Front cover for a solder-wire feeder on a robot arm. Users take it off to clear a jam, with the wire still threaded. Datum: lower left corner of the chassis' front face, 52 wide × 76 high.
- Inside, screw heads stand 25.5 mm in front of the face.
- Through the lower edge: a 10 mm guide at x 13.5, 15 mm in front, and a 4 mm rod at x 43.5, 6.5 mm in front.
- Through the upper edge: a 9 mm ferrule at x 13.5, 15 mm in front.
- M3 threads in the chassis' left wall at y 15 and 61, 7.2 mm behind the face.
- Rear housing: starts at the face plane above and below, and 10.5 mm behind it on the left.
- On the right, a bracket lies against the chassis from 4 mm behind the face, and another stands 2.5 mm off.
- 500 a year; low cost.

At 500 a year a folded box needs no tool of its own, so the cover is 1 mm DC01 sheet, laser cut, bent on the brake and nickel plated against rust.

It is 27 mm deep, which leaves 0.5 mm over the tallest screw head. Outside it measures 54.6 × 78.6 mm, with 0.6 mm of total play on the chassis each way.

Every opening runs out to the free edge. The notches for guide, rod and ferrule are 1 mm wider than those parts, so the cover pulls straight forward past them and the wire stays threaded. The two screw slots in the left wall are open as well: the screws are only loosened, and none gets lost.

The left wall laps 10 mm behind the face to reach the screws. The right wall laps only 3.5 mm, 0.5 mm short of the bracket.

The part in build123d (millimetres):

```python
"""Cover. Origin: the middle of its outer front face, at x 26.3, y 38 and 27 mm in front of the chassis' lower left corner; y points up, z forward.
The constants count x from the wire, 13.5 mm right of that corner."""

from build123d import *

CLEARANCE = {2: 2.2, 2.5: 2.9, 3: 3.4, 4: 4.5, 6: 6.6}
DECK_Y = 15
WIRE_H = DECK_Y
CHASSIS_X = (-13.5, 38.5)
CHASSIS_L = 76
SKIN_T, SKIN_PLAY, CORNER_GAP = 1, 0.6, 0.2
CASE_W, CASE_L = CHASSIS_X[1] - CHASSIS_X[0] + 2 * SKIN_T + SKIN_PLAY, CHASSIS_L + 2 * SKIN_T + SKIN_PLAY
CASE_MID = (CHASSIS_X[0] - SKIN_T + CASE_W / 2, CHASSIS_L / 2)
COVER_H, COVER_LAP, COVER_SCREWS, COVER_SCREW_Z = 27, (10, 3.5), (15, CHASSIS_L - 15), -7.2
GUIDE_FLANGE_D = 10
FERRULE_FLANGE_D = 9
ROD_D = 4
ROD_X = 30
ROD_H = 6.5
NORTH = (0, 1, 0)
CUT = Mode.SUBTRACT


def about(middle, width):
    return middle - width / 2, middle + width / 2


def block(x, y, z, mode=Mode.ADD):
    """A box between two values on each axis."""
    with Locations((x[0], y[0], z[0])):
        Box(x[1] - x[0], y[1] - y[0], z[1] - z[0], align=Align.MIN, mode=mode)


def fold(t, turn, reach, span, depth, wide=None):
    """A wall bent down from the sheet under z = 0 at an inside radius of t; wide widens it below the bend to close a corner."""
    spin = Rot(0, 0, turn)
    edge = Face(Wire.make_polygon([(reach - 2 * t, y, z) for y, z in ((span[0], 0), (span[1], 0), (span[1], -t), (span[0], -t))]))
    revolve(spin * edge, Axis((reach - 2 * t, 0, -2 * t), NORTH).located(spin), 90)
    with Locations(spin):
        block((reach - t, reach), span, (-depth, -2 * t))
        if wide:
            block((reach - t, reach), about(0, wide), (-depth, -2.5 * t))


def tray(left, right, ends):
    """A folded box with its outer face on z = 0; left, right and ends are the depths of its walls from there."""
    flat_w, flat_l = about(0, CASE_W - 4 * SKIN_T), about(0, CASE_L - 4 * SKIN_T)
    block(flat_w, flat_l, (-SKIN_T, 0))
    for turn, depth in ((0, right), (180, left)):
        fold(SKIN_T, turn, CASE_W / 2, flat_l, depth, CASE_L)
    for turn in (90, 270):
        fold(SKIN_T, turn, CASE_L / 2, flat_w, ends, CASE_W - 2 * (SKIN_T + CORNER_GAP))


with BuildPart() as p:
    tray(COVER_H + COVER_LAP[0], COVER_H + COVER_LAP[1], COVER_H)
    for side, x, h, d in ((-1, 0, WIRE_H, GUIDE_FLANGE_D), (-1, ROD_X, ROD_H, ROD_D), (1, 0, WIRE_H, FERRULE_FLANGE_D)):
        with BuildSketch(Plane.XZ.offset(-side * CASE_L / 2)):
            with Locations((x - CASE_MID[0], -COVER_H)):
                SlotCenterToCenter(2 * h, d + 1, rotation=90)
        extrude(amount=SKIN_T, both=True, mode=CUT)
    with BuildSketch(Plane.YZ.offset(-CASE_W / 2)):
        with Locations([(y - CASE_MID[1], -COVER_H - COVER_LAP[0]) for y in COVER_SCREWS]):
            SlotCenterToCenter(2 * (COVER_LAP[0] + COVER_SCREW_Z), CLEARANCE[3], rotation=90)
    extrude(amount=SKIN_T, mode=CUT)

result = p.part
```
